The camera turret under our drone turns endlessly about an upright axis. This part hangs the turret's yoke from its bearings; 60 a year.

Heights are from the top of the yoke's roof.
- Yoke: a pocket 38.6 mm across and 2.5 deep, with a 15.8 mm pilot in its middle and four M2.5 inserts on a radius of 14.8.
- Fixed plate: underside at 3.5. Three M2.5 button heads under it, on a radius of 17.8, reach down to 2.1. The housing's lip above it has a 25 mm bore.
- Two ball bearings, 20 x 27 x 4: at 5.5 to 9.5 and 16.5 to 20.5, with a spacer between their inner rings.
- Belt pulley: 20 mm bore, from 20.5 to 30, its M2.5 set screw at 27.75.
- A slip ring 12.5 mm across comes down the centre from a bridge whose underside is at 34.5.

The turning part weighs up to 0.4 kg, centred 64 mm below the datum, and sees 3 g from any side. Peak drive torque is 0.2 N m.

The slip ring needs the centre, so the spindle is a tube: 16 mm bore, 20 mm outside. A 3 g side load of 12 N acts 72 mm below the lower bearing, or 0.86 N m. That is about 2 MPa in the tube, 90 N on the lower bearing and 78 N on the upper. Size follows from the slip ring, not from strength.

I turn it from 6061. The seats, shoulder, groove and bore are cut in one chucking, so they run true. The seat is 19.99 mm: thin bearings slide on and are never pressed through their balls. A 22 mm neck supports the lower inner ring and clears the housing's lip.

The rings, spacer and pulley stack up from that neck, and a circlip in a 19 mm groove at 30 mm keeps them on. The set screw bears on a flat 0.4 mm deep, so it can't slip or raise a burr on the seat.

The 38 mm flange fills the yoke's pocket. Its four screws are countersunk, because the screw heads under the fixed plate pass only 2.1 mm above.

CAD program (build123d, mm):

```python
"""Pan spindle, upright as fitted. The top of the yoke's roof is at z = 64."""

from build123d import *

SHAFT_PLAY = 0.01
SHEET = 1
HOOD_TOP = 64
PULLEY_FACE = 4.5
PULLEY_BOSS = 0.5
PAN_BEARING = (20, 27, 4)  # 6704
BASE_Z = 67.5
BASE_TOP = BASE_Z + SHEET
HOUSING_LIP = 1
BEARING_GAP = 7
BEARING_ZS = (BASE_TOP + HOUSING_LIP, BASE_TOP + HOUSING_LIP + PAN_BEARING[2] + BEARING_GAP)
HOUSING_TOP = BEARING_ZS[1] + PAN_BEARING[2]
PAN_HUB = (27, 4.5)
CUT_FLAT = 0.4
CLIP_Z, CLIP = HOUSING_TOP + PULLEY_BOSS + PULLEY_FACE + PAN_HUB[1], (19, 1.2, 1.3)  # DIN 471: groove, ring, groove width
SPINDLE_FLANGE, SPINDLE_BORE, SPINDLE_SCREW_R, SPINDLE_TOP = (38, 2.5), 16, 14.8, CLIP_Z + 2.9
SPINDLE_Z = HOOD_TOP - SPINDLE_FLANGE[1]
HEADS = {("ISO7380", 2.5): (4.7, 1.4), ("ISO7380", 3): (5.7, 1.65), ("ISO7380", 4): (7.6, 2.2), ("ISO4762", 2.5): (4.5, 2.5), ("ISO4762", 3): (5.5, 3), ("ISO7045", 2): (4, 1.6), ("TAPPING", 2.2): (4.2, 1.8),
         ("ISO10642", 2): (4.5, 1.24), ("ISO10642", 2.5): (5.5, 1.5)}
CUT = Mode.SUBTRACT


def lathe(*profile):
    """A body of revolution about z from (radius, height) corners."""
    with BuildPart() as body:
        with BuildSketch(Plane.XZ):
            Polygon(*profile, align=None)
        revolve(axis=Axis.Z)
    return body.part


def countersink(d):
    """The hole of a countersunk screw, from the face down."""
    head, _ = HEADS["ISO10642", d]
    r = (d + 0.2) / 2
    return lathe((0, 2), (head / 2, 2), (head / 2, 0), (r, r - head / 2), (r, -6), (0, -6))


def spindle_profile():
    seat, groove, flange, neck = (PAN_BEARING[0] - SHAFT_PLAY) / 2, CLIP[0] / 2, SPINDLE_FLANGE[0] / 2, PAN_BEARING[0] / 2 + 1
    return [(flange, SPINDLE_Z), (flange, HOOD_TOP), (neck, HOOD_TOP), (neck, BEARING_ZS[0]), (seat, BEARING_ZS[0]), (seat, CLIP_Z),
            (groove, CLIP_Z), (groove, CLIP_Z + CLIP[2]), (seat, CLIP_Z + CLIP[2]), (seat, SPINDLE_TOP - 0.4), (seat - 0.4, SPINDLE_TOP)]


with BuildPart() as spindle:
    add(lathe((SPINDLE_BORE / 2, SPINDLE_Z), *spindle_profile(), (SPINDLE_BORE / 2, SPINDLE_TOP)))
    with Locations((-PAN_BEARING[0] / 2 + CUT_FLAT, 0, CLIP_Z - PAN_HUB[1])):
        Box(2, 12, 10, align=(Align.MAX, Align.CENTER, Align.MIN), mode=CUT)  # for the set screw
    with Locations((0, 0, HOOD_TOP)), PolarLocations(SPINDLE_SCREW_R, 4, 45):
        add(countersink(2.5), mode=CUT)

result = spindle.part
```
